A drone's plastic canopy needs a seal against rain and spray where it meets a flat metal deck. The canopy comes off at every battery change, so the seal stays on the deck.

From the deck's centre: the canopy's wall is 2 mm thick and 276 x 320 mm outside, with 55 mm corners. Its flange, also 2 mm thick, reaches 8 mm further out on each side. Four posts, 7.1 mm across, at (±137, ±159) hold the flange 3 mm above the deck; nothing presses it down between them. Two 5 mm pins stand at (±112, 160). The deck's opening is 256 x 300 mm.

The flange must not bow noticeably between posts. Temperature is 0 to 40 °C. We need 100 a year.

With screws up to 318 mm apart on a 2 mm flange, a firm seal would lift the canopy between them. I choose very soft closed-cell EPDM foam, about 10 kPa at 25% squeeze. A band 5 mm wide and 1,100 mm long then pushes with only about 55 N at that squeeze.

The foam is 5 mm thick and closes to 3 mm at the posts, which leaves squeeze in hand where the flange bows. That is 40% squeeze, at which such foam pushes roughly twice as hard: about 110 N, or 0.1 N per millimetre of band. A foam of 50 kPa would push five times as hard again, so I keep the soft one. Where the flange bows by 0.75 mm, the squeeze is back at 25% and the push is halved. The band starts at the wall's inner face and runs 5 mm outward, so the wall, the canopy's stiffest part, presses on it.

Each post gets an eye with a 7.5 mm hole, joined to the band by a 5 mm strip. The eyes place the soft ring while it is bonded down. The band passes inside the two pins. It is cut flat by laser in one piece, so there is no joint to leak and no cutting die to pay for.

The part in build123d (millimetres):

```python
"""Canopy gasket. A narrow band under the canopy's skirt, located by an eye round each post."""

import math
from build123d import *

GASKET_W = 5
GASKET_T = 5
CANOPY_T = 2
FLANGE_W, FLANGE_L, FLANGE_R = 292, 336, 9
CANOPY_SKIRT = ((0, 138, -160, 160, 55), (28, 135.5, -157.5, 157.5, 55))
POST_HOLE = 7.5


def corners(width, length, x=0, y=0):
    return [(x + i * width / 2, y + j * length / 2) for j in (-1, 1) for i in (-1, 1)]


CANOPY_SCREWS = corners(FLANGE_W - 2 * FLANGE_R, FLANGE_L - 2 * FLANGE_R)

_, half, front, rear, corner = CANOPY_SKIRT[0]
width, length, radius = 2 * (half - CANOPY_T), rear - front - 2 * CANOPY_T, corner - CANOPY_T
with BuildPart() as gasket:
    with BuildSketch():
        RectangleRounded(width + 2 * GASKET_W, length + 2 * GASKET_W, radius + GASKET_W)
        for x, y in CANOPY_SCREWS[:2]:
            Rectangle(2 * math.hypot(x, y), GASKET_W, rotation=math.degrees(math.atan2(y, x)))
        RectangleRounded(width, length, radius, mode=Mode.SUBTRACT)
        with Locations(*CANOPY_SCREWS):
            Circle(POST_HOLE / 2 + GASKET_W)
            Circle(POST_HOLE / 2, mode=Mode.SUBTRACT)
    extrude(amount=GASKET_T)

result = gasket.part
```
